Fixed part of a drone's 4 kW outrunner motor. Datum: the mount's seat at z = 0.

- Mount: flat face 120 x 84 mm, with a centring recess 42 mm across and 1.7 mm deep. M5 tapped holes at (±51, ±34).
- Stator: 46 mm bore, 33 mm long, bonded on from z = 12. Its windings hang down to z = 8. A 19.8 mm bundle of leads goes down at (−33, −22).
- Bearings: two of 25 x 37 x 7 mm, at z = 4 to 11 and 39 to 46. The hollow shaft passes right through.
- Rotor: 112 mm outside, turning above z = 9.
- The motor must bolt on complete, from above.
- 19 N m peak torque, 230 N thrust.
- Rain and spray; 240,000 a year.

Stator and shaft must share one centre, so a single part carries both: a flange with a tube standing on it. It is die-cast in A380, which also draws heat out of the windings, and the fits are then turned.

The tube is 46 mm outside for the stator, with a shoulder at z = 12 that sets its height. The bearing seats, 36.985 mm, lie at the two ends, so the bearings' centres are 35 mm apart. A 41.95 mm spigot, 1.5 mm high, centres the motor in its mount without touching the recess's floor.

The flange is 4 mm thick, 4 mm below the windings. Its corners reach out to the four screws, which lie 61 mm from the centre. An 8.5 mm screw head there clears the 112 mm rotor by 1 mm, so the finished motor can be bolted down.

Peak torque puts only 19 N m / (π x 46 x 33 mm² x 23 mm) = 0.17 MPa on the stator's bond.

The model, in CadQuery:

```python
"""Motor base."""

from math import cos, radians, tan
import cadquery as cq

CORE_DRAFT = 0.6
CLEAR = {3: 3.4, 4: 4.5, 5: 5.5, 6: 6.6}  # ISO 273 medium
SIDES = (1, -1)
MOUNT_X = 60
MOUNT_Y = 42
MOTOR_SCREWS = [(x * 51, y * 34) for x in SIDES for y in SIDES]
LEAD_X, LEAD_Y, LEAD_D = 33, 22, 22
SPIGOT_D = 41.95
SPIGOT_H = 1.5
BASE_STOCK = 0.4
BASE_D = 108
BASE_T = 4
BASE_DRAFT = 3
HUB_D = 46
HUB_TOP = 46
STATOR_Z = 12
BEARING_D = 37
BEARING_SEAT = 36.985
BEARING_W = 7
BEARING_Z = (4, 39)


def turned(profile):
    """A profile of (radius, z) revolved about Z."""
    return cq.Workplane("XZ").polyline(profile).close().revolve(360, (0, 0, 0), (0, 1, 0))


def pin(diameter, at, length, draft):
    """A core pin: its tip has the diameter, and it widens along its length."""
    radius = diameter / 2
    return cq.Workplane(obj=cq.Solid.makeCone(radius, radius + length * tan(radians(draft)), length, cq.Vector(*at)))


# The plate is widest at its underside
flare = BASE_T * tan(radians(BASE_DRAFT))
slant = BASE_T / cos(radians(BASE_DRAFT))
plan = (
    cq.Sketch()
    .rect(2 * MOUNT_X - 4 + 2 * flare, 2 * MOUNT_Y - 2 + 2 * flare)
    .vertices()
    .fillet(7 + flare)
)
plate = cq.Workplane("XY").circle(BASE_D / 2 + flare).extrude(slant, taper=BASE_DRAFT)
plate = plate.union(cq.Workplane("XY").placeSketch(plan).extrude(slant, taper=BASE_DRAFT))

# Hub and spigot, with their chamfers
shoulder = HUB_D / 2 + 2 - 0.4 * STATOR_Z / (STATOR_Z + 0.4)
hub = turned([
    (0, -SPIGOT_H),
    (SPIGOT_D / 2 - 0.3, -SPIGOT_H),
    (SPIGOT_D / 2, 0.3 - SPIGOT_H),
    (SPIGOT_D / 2, 0),
    (HUB_D / 2 + 2, 0),
    (shoulder, STATOR_Z),
    (HUB_D / 2, STATOR_Z),
    (HUB_D / 2, HUB_TOP - 0.5),
    (HUB_D / 2 - 0.5, HUB_TOP),
    (0, HUB_TOP),
])

# Bearing seats at both ends of the drafted core
seat = BEARING_SEAT / 2
floors = (BEARING_Z[0] + BEARING_W, BEARING_Z[1])
core = [((BEARING_D - 3) / 2 + (z + SPIGOT_H) * tan(radians(CORE_DRAFT)), z) for z in floors]
bore = turned([
    (0, -SPIGOT_H),
    (seat + 0.5, -SPIGOT_H),
    (seat, 0.5 - SPIGOT_H),
    (seat, floors[0]),
    *core,
    (seat, floors[1]),
    (seat, HUB_TOP - 0.5),
    (seat + 0.5, HUB_TOP),
    (0, HUB_TOP),
])

base = plate.union(hub).cut(bore)

# Lead opening and motor screws
through = BASE_T + 2 * BASE_STOCK
base = base.cut(pin(LEAD_D - 2, (-LEAD_X, -LEAD_Y, -BASE_STOCK), through, 3))
for x, y in MOTOR_SCREWS:
    base = base.cut(pin(CLEAR[5], (x, y, -BASE_STOCK), through, 3))

result = base
```
